Upper leg of a toy robot whose lower leg slides up it by 20 when the robot becomes a car. Datum: hip ball's centre, x outward, y rearward, z up along the leg; mm.

- Hip ball 8.4 on a 3.9 neck, entering from −x. The joint must hold 25 mN m by friction, and let go rather than break.
- The lower leg has a channel 14.2 deep (y) × 9.55 wide (x), centred on x 1.5. Its top is near z −61 with the leg drawn out. Nothing may reach below z −75.
- A fixed round boss points inward from the channel's outer side to x 1.5, at y 0. It tapers from 4.85 diameter at its root to 4.7 in the bar's outer wall and 4.6 at its tip. It stands at z −67.75 with the leg drawn out and at z −47.75 with it pushed in. As the leg spreads, it moves 0.55 further down.
- A second boss, 7.4 diameter, faces the first from the channel's inner side and meets its end at x 1.5, so the bar must be hollow and open there. Both move with the lower leg.
- 3.1 below the bosses' axis, a bead on the channel's front and one on its back pinch the bar by up to 0.18 a side, from its inner edge to x 1.3. Their friction counts toward the force that moves the leg.
- Both ends of the travel must click, and let go below 20 N. A pull of 40 N must not break the stop.
- The right hip and lower leg mirror the left.
- 200,000 a year.

Left and right legs can share one mould if the outline is the same front and back. Turned half round about its length, the piece then fits the other side. It is ABS, injection moulded and open on its inner side, so that the core draws out along −x.

The socket is a yoke inside the head, with two thin jaws 6.6 mm apart. Their seats have the ball's own radius and press 0.18 mm into it each side.

Below, the piece becomes a bar 14 × 9.4 mm. The boss runs in a 4.9 mm slot in its outer wall, and the slot's ends are the stops. Under the lower end a rib 3 mm thick backs the stop and ties the front and back walls together.

A sprung finger beside each end of the slot carries a 0.8 mm bump that clicks over the boss. The fingers are 9 and 10 mm long and taper from 1.5 to 1.2 mm. Their slits weaken the bar, so its front and back walls are 2 mm thick.

CAD program (CadQuery, mm):

```python
"""Thigh."""

import math
import cadquery as cq

WALL = 1.5
RIB = 1.2
PRELOAD = 0.18                          # how far each sprung face is drawn into what it grips; mouldings stray 0.05 a side
HIP_BALL = (8.4, 3.9)
SOCKET_LIP, SOCKET_RIM = 0.24, -2.2
BAR_X, BAR_Y, BAR_END = (-3.2, 6.2), 7, -74.5      # the bar's end lies in the shin
BAR_WALL = 2                            # beside the catches' slits, the bar's front and back walls alone bear a push on the shin
KNEE_DROP = 61
LEG_TRAVEL = 20
THIGH_RIM = [(-3.2, 10), (-5.4, 7.5, 3), (-6.6, 3.5, 4), (-6.9, -8), (-13.2, -19.3, 1), (-10.4, -25, 1), (-12.1, -29.6, 1),
             (-10.9, -34.9, 0.8), (BAR_X[0], -36.2), (BAR_X[0], -90)]
THIGH_FLANK = [(BAR_X[1], -80), (BAR_X[1], -37.6), (7.8, -36.8), (7, -26.2), (5, -25.1), (6, -19.2), (6.6, -14.5), (4.8, -13.7),
               (5.3, -9.2), (8.2, -6.4), (8, 5.8), (3.5, 10)]
THIGH_SIDE = [(0, 9), (7, 9, 4), (10.6, 3.5, 5), (10.6, -5.3, 1), (9.2, -8.3), (9.2, -17.3), (10.8, -20.1, 2), (10.8, -24.3, 2), (9.3, -27.3),
              (10.3, -30.3, 1), (9.8, -34.5, 1), (BAR_Y + 0.1, -36.5), (BAR_Y + 0.1, BAR_END, 0.8), (0, BAR_END)]
THIGH_ROOM_SIDE = [(0, 7.2), (5.6, 7.2, 2.5), (9, 2.8, 3.5), (9, -4.9), (7.6, -7.9), (7.6, -17.8), (9.2, -20.6, 1), (9.2, -23.8, 1), (7.7, -27.1),
                   (8.6, -30.4), (8.4, -32.8), (BAR_Y - BAR_WALL, -33.7), (BAR_Y - BAR_WALL, -88), (0, -88)]
THIGH_ROOM_FLANK = [(BAR_X[1] - WALL, -90), (BAR_X[1] - WALL, -36), (6.2, -35.4), (5.6, -27.2), (3.4, -26), (4.5, -19), (4.9, -15.5), (3.2, -14.7),
                    (3.8, -8.4), (6.6, -5.7), (6.5, 5.1), (2.4, 9), (-20, 9), (-20, -90)]
THIGH_GROOVES = [(-9.4, 2.4), (-11.2, 0.3), (-13, 0.3)]      # z, and the x that each reaches
THIGH_RIB_Z, THIGH_RIB_X = -28.5, -5
YOKE_H, YOKE_GAP = 11, 6.6                  # the hip's socket is a yoke with two thin jaws
SLOT_W, CATCH_T, CATCH_DEPTH, CATCH_SLIT = 4.9, 1.5, 4, 0.9      # catches
CATCH_L = {1: 9, -1: 10}                # the one that holds the leg drawn out is shorter, as the bar's open end gives more
CATCH_TIP_T, CATCH_TIP_R = 1.2, 0.9     # a finger tapers to a round tip, which leaves a wide fillet in the corner of its slit
STOP_RIB_Y, STOP_RIB_T = 6, 3           # half length and thickness of a rib behind the slot's lower end, which stops the drawn-out leg and ties the bar's walls
CATCH_TIP, CATCH_ROOT = 0.9, 3          # from the seated boss's axis to the finger's tip; length of the block that it grows from
CATCH_RAMP = 1.2
CATCH_R = 1
ROCK_SHIFT = 0.55
SHIN_TOP = 62
KNEE_Z = SHIN_TOP - WALL / 2
SHIN_SCREWS = [(0, 54.5), (4, 19)]
SLOT_LOW = SHIN_SCREWS[0][1] - KNEE_Z - KNEE_DROP       # where the shin's boss stands in the bar's slot, leg drawn out


def slope(degrees):
    return math.tan(math.radians(degrees))


def both(half):
    """A symmetric outline from its half, which begins and ends on the centre line."""
    whole = half + [(-p[0], *p[1:]) for p in half[-2:0:-1]]
    return [p for k, p in enumerate(whole) if p[0] or not whole[k - 1][1] == p[1] == whole[(k + 1) % len(whole)][1]]


def flipped(outline):
    return [(-p[0], *p[1:]) for p in outline]


def rect(u0, u1, v0, v1, r=0):
    return [(u0, v0, r), (u1, v0, r), (u1, v1, r), (u0, v1, r)]


def corners(outline, inset):
    """Each corner (u, v, radius) of an outline drawn in by inset: start, middle and end of its round, its centre and its turn."""
    points = [complex(*p[:2]) for p in outline]
    hand = math.copysign(1, sum((a.conjugate() * b).imag for a, b in zip(points, points[1:] + points[:1])))
    found = []
    for k, p in enumerate(points):
        come, go = p - points[k - 1], points[(k + 1) % len(points)] - p
        come, go = come / abs(come), go / abs(go)
        turn = math.atan2((go / come).imag, (go / come).real)
        side = math.copysign(1, turn)
        p += 1j * hand * inset * (come + go) / (1 + math.cos(turn))
        r = outline[k][2] if len(outline[k]) > 2 else 0
        r = max(r - inset * hand * side, 0) if r else 0
        start = p - come * r * math.tan(abs(turn) / 2)
        centre = start + 1j * side * come * r
        found.append((start, centre + (start - centre) * complex(math.cos(turn / 2), math.sin(turn / 2)), p + go * r * math.tan(abs(turn) / 2), centre, turn))
    return found


def drawn(plane, outline, height=0, inset=0):
    """An outline with its rounded corners, drawn at a height above a named plane."""
    ring = corners(outline, inset)
    sketch = cq.Workplane(plane).workplane(offset=height).moveTo(ring[-1][2].real, ring[-1][2].imag)
    for start, middle, end, _, _ in ring:
        sketch = sketch.lineTo(start.real, start.imag)
        if start != end:
            sketch = sketch.threePointArc((middle.real, middle.imag), (end.real, end.imag))
    return sketch.close()


def drafted(outline, root, tip, draft, inset=0, true_at=None):
    """An outline extruded along X from root to tip, narrowing by the draft, with flat flanks and conical corners;
    it has its drawn size at the root or at true_at."""
    way, true_at = math.copysign(slope(draft), tip - root), root if true_at is None else true_at
    levels = [(h, inset + (h - true_at) * way) for h in (root, tip)]
    faces = [cq.Face.makeFromWires(drawn("YZ", outline, h, i).val()) for h, i in levels]
    low, high = [[(*(cq.Vector(h, p.real, p.imag) for p in c[:4]), c[4]) for c in corners(outline, i)] for h, i in levels]
    for k, (a, b) in enumerate(zip(low, high)):
        flank = cq.Wire.makePolygon([low[k - 1][2], a[0], b[0], high[k - 1][2]], close=True)
        faces.append(cq.Face.makeFromWires(flank))
        if a[0] != a[2]:
            section = cq.Face.makeFromWires(cq.Wire.makePolygon([a[0], b[0], b[3], a[3]], close=True))
            axis_end = a[3] + cq.Vector(math.copysign(1, a[4]), 0, 0)
            wedge = cq.Solid.revolve(section, abs(math.degrees(a[4])), a[3], axis_end)
            faces.append(cq.Workplane(obj=wedge).faces("%CONE").val())
    return cq.Workplane(obj=cq.Solid.makeSolid(cq.Shell.makeShell(faces)))


def ball_room(d, preload):
    """Seats, lips and lead-ins of two jaws, at +Y and -Y of a ball that comes in from -X. They have the ball's own radius, so that it can't wedge them."""
    r = d / 2
    lip = -math.sqrt(r * r - (r - SOCKET_LIP) ** 2)
    seats = [cq.Workplane("XY", origin=(0, s * preload, 0)).sphere(r) for s in (-1, 1)]
    way_in = [(SOCKET_RIM - 0.1, 0), (SOCKET_RIM - 0.1, r + 0.6), (lip - 0.15, r), (0, r), (0, 0)]
    mouths = [
        cq.Workplane("XY", origin=(0, s * (preload + SOCKET_LIP), 0))
        .polyline(way_in).close()
        .revolve(360, (0, 0, 0), (1, 0, 0))
        for s in (-1, 1)
    ]
    return [seats[0].intersect(seats[1]), mouths[0].intersect(mouths[1])]


def thigh_bounds():
    return drawn("XZ", [(THIGH_RIM[0][0], 30), *THIGH_RIM, (40, -90), (40, 30)]).extrude(40, both=True)


def thigh_room():
    flank = drawn("XZ", THIGH_ROOM_FLANK).extrude(20, both=True)
    return drafted(both(THIGH_ROOM_SIDE), -15, 9, 0.6, 0, BAR_X[0]).intersect(flank)


def catch(way):
    """The slit, bump and deep back of one sprung catch beside the slot: way 1 holds the leg drawn out, -1 holds it pushed in."""
    seat = SLOT_LOW + LEG_TRAVEL if way < 0 else SLOT_LOW - ROCK_SHIFT
    y, tip = SLOT_W / 2, seat + way * CATCH_TIP
    root = tip + way * CATCH_L[way]
    back = [(y + CATCH_TIP_T, tip, CATCH_TIP_R), (y + CATCH_T, root)]
    slit = [(y - 1, tip), *back, (y + CATCH_T + CATCH_SLIT, root),
            (y + CATCH_TIP_T + CATCH_SLIT, tip - way * CATCH_SLIT, CATCH_TIP_R + CATCH_SLIT), (y - 1, tip - way * CATCH_SLIT)]
    bump = [(y + 0.2, tip), (y, tip), (y - CATCH_RAMP, tip + way * CATCH_RAMP, CATCH_R), (y, tip + way * 2 * CATCH_RAMP), (y + 0.2, tip + way * 2 * CATCH_RAMP)]
    finger = [(y, tip), *back, (BAR_Y - 1, root), (BAR_Y - 1, root + way * CATCH_ROOT), (y, root + way * CATCH_ROOT)]
    return [outline if way > 0 else flipped(outline) for outline in (slit, bump, finger)]


def thigh_outside():
    flank = drawn("XZ", THIGH_FLANK + [(-20, 10), (-20, -80)]).extrude(20, both=True)
    thigh = drafted(both(THIGH_SIDE), -15, 9, 0.6, 0.1, BAR_X[0]).intersect(flank)
    for s in (-1, 1):
        for z, x in THIGH_GROOVES:
            groove = [(s * 8.6, z - 0.2), (s * 9.5, z - 0.7), (s * 9.5, z + 0.7), (s * 8.6, z + 0.2)]
            thigh = thigh.cut(cq.Workplane("YZ").workplane(offset=x).polyline(groove).close().extrude(9 - x))
    return thigh


def make_thigh():
    """Open on its inner side; the same piece, turned round, serves for both legs."""
    wall, deep, floor, half, jaw = BAR_X[1] - WALL, BAR_X[1] - CATCH_DEPTH, THIGH_ROOM_FLANK[9][0], YOKE_GAP / 2, HIP_BALL[0] / 2 + RIB
    rib = drafted(rect(-12, 12, THIGH_RIB_Z - RIB / 2, THIGH_RIB_Z + RIB / 2), 9, THIGH_RIB_X, 0.5, 0, 0)
    thigh = thigh_outside().intersect(thigh_bounds()).cut(thigh_room().cut(rib))

    yoke = drafted(rect(-jaw, jaw, -YOKE_H / 2, YOKE_H / 2, 0.8), floor + 0.6, SOCKET_RIM, 0.6, 0, 0)
    gap = [(-4, -half - 0.1), (floor - 0.35, -half, 2.5), (floor - 0.35, half, 2.5), (-4, half + 0.1)]
    yoke = yoke.cut(drawn("XY", gap).extrude(8, both=True))
    for room in ball_room(HIP_BALL[0], PRELOAD):
        yoke = yoke.cut(room)
    thigh = thigh.union(yoke)

    ends = SLOT_LOW - SLOT_W / 2 - ROCK_SHIFT, SLOT_LOW + LEG_TRAVEL + SLOT_W / 2
    slot = rect(-SLOT_W / 2, SLOT_W / 2, *ends, SLOT_W / 2 - 0.1)
    thigh = thigh.cut(drawn("YZ", slot, wall - 1).extrude(8 - wall))
    thigh = thigh.union(drafted(rect(-STOP_RIB_Y, STOP_RIB_Y, ends[0] - 0.1 - STOP_RIB_T, ends[0] - 0.1, 0.5), wall, deep, 0.5))
    for way in (-1, 1):
        slit, bump, finger = catch(way)
        thigh = (
            thigh.cut(drawn("YZ", slit, wall - 1).extrude(8 - wall))
            .union(drawn("YZ", bump, wall).extrude(WALL))
            .union(drafted(finger, wall, deep, 0.5))
        )
    return thigh


result = make_thigh()
```
